Behind each shoulder of a toy robot, a fin, a hose stub and a tank's strut all meet. One piece should hold all three on the frame. Needed: 120,000 a year.

Positions along one line, from the front pin:
- 0 and 8 mm: upright friction pins from the frame below.
- 16 mm: a horizontal pin from outside, for the hose stub.
- 24 mm: a long horizontal pin from outside that passes through to the strut.
- 32 mm: an upright pin from above, for the fin.

All pins lie on the line's centre planes, and use the system's 4.9 mm hole with 6.2 mm counterbores. The frame's top face is 4.1 mm below the line. Worst load: 6 N upward at the fin, when the robot is picked up by it.

The five positions are already on an 8 mm pitch, so this is a five-hole beam in which the third and fourth holes lie crosswise. That saves separate upright and sideways connectors at each shoulder.

The section is 7.4 x 7.8 mm, which leaves 0.2 mm to the frame below. Neighbouring holes at right angles keep 3.1 mm of wall between their bores, so none breaks into the next.

Picked up by the fin, the block bends most at the second frame pin: 6 N x 24 mm = 144 N mm. The upright hole and its counterbores leave a modulus of about 19 mm³ there, so the stress is about 8 MPa. ABS has plenty in hand.

It is moulded flat and parted through the middle, which gives the three upright holes. Two slides, one from each side, form the two crosswise ones. Small pockets lighten the solid between the first two holes.

The part in CadQuery (millimetres):

```python
"""Shoulder block."""

import math
import cadquery as cq

GRID = 8  # holes and studs of the common pin-and-beam system
PLAY = 0.1  # off each face
HALF = GRID / 2 - PLAY  # half a beam's thickness
BEAM_R = 3.7
DRAFT = 0.6
HOLE_D, COUNTERBORE_D, COUNTERBORE = 4.9, 6.2, 0.8


def both_ways(*half):
    """A profile from its upper half."""
    return [(r, -z) for r, z in half[::-1]] + list(half)


def pin_hole(half=HALF):
    """The system's round hole, with a lead-in and a counterbore at each end."""
    floor, r, big = half - COUNTERBORE, HOLE_D / 2, COUNTERBORE_D / 2
    profile = both_ways(
        (r, floor - 0.3), (r + 0.2, floor), (big, floor), (big + 0.04, half + PLAY), (0, half + PLAY)
    )
    return cq.Workplane("XZ").polyline(profile).close().revolve(360, (0, 0), (0, 1))


def pocket_section(inset=0):
    """A pocket's outline between the rims of two holes, drawn in by the inset."""
    return (
        cq.Sketch()
        .push([(0, 2.1)])
        .rect(GRID / 2, 1.6 - 2 * inset)
        .reset()
        .push([(-GRID / 2, 0), (GRID / 2, 0)])
        .circle(COUNTERBORE_D / 2 + 0.55 + inset, mode="s")
        .reset()
    )


def beam_pockets():
    """Cores a beam's faces between the rims of two holes, on both sides; they lie midway between them."""
    floor = pocket_section(COUNTERBORE * math.tan(math.radians(3)))
    return (
        cq.Workplane("XY")
        .placeSketch(
            floor.moved(cq.Location(cq.Vector(0, 0, HALF - COUNTERBORE))),
            pocket_section().moved(cq.Location(cq.Vector(0, 0, HALF))),
        )
        .loft()
        .mirror("XZ", union=True)
        .mirror("XY", union=True)
    )


holes = "ooyyo"
length = GRID * (len(holes) - 1)

part = (
    cq.Workplane("XY")
    .center(length / 2, 0)
    .slot2D(length + 2 * BEAM_R, 2 * BEAM_R)
    .extrude(HALF, taper=DRAFT)
    .mirror("XY", union=True)
)
for k, letter in enumerate(holes):
    hole = pin_hole()
    if letter == "y":
        hole = hole.rotate((0, 0, 0), (1, 0, 0), 90)
    part = part.cut(hole.translate((GRID * k, 0, 0)))

# Between neighbouring round holes, in both faces
for k in range(len(holes) - 1):
    if holes[k : k + 2] == "oo":
        part = part.cut(beam_pockets().translate((GRID * k + GRID / 2, 0, 0)))

result = part
```
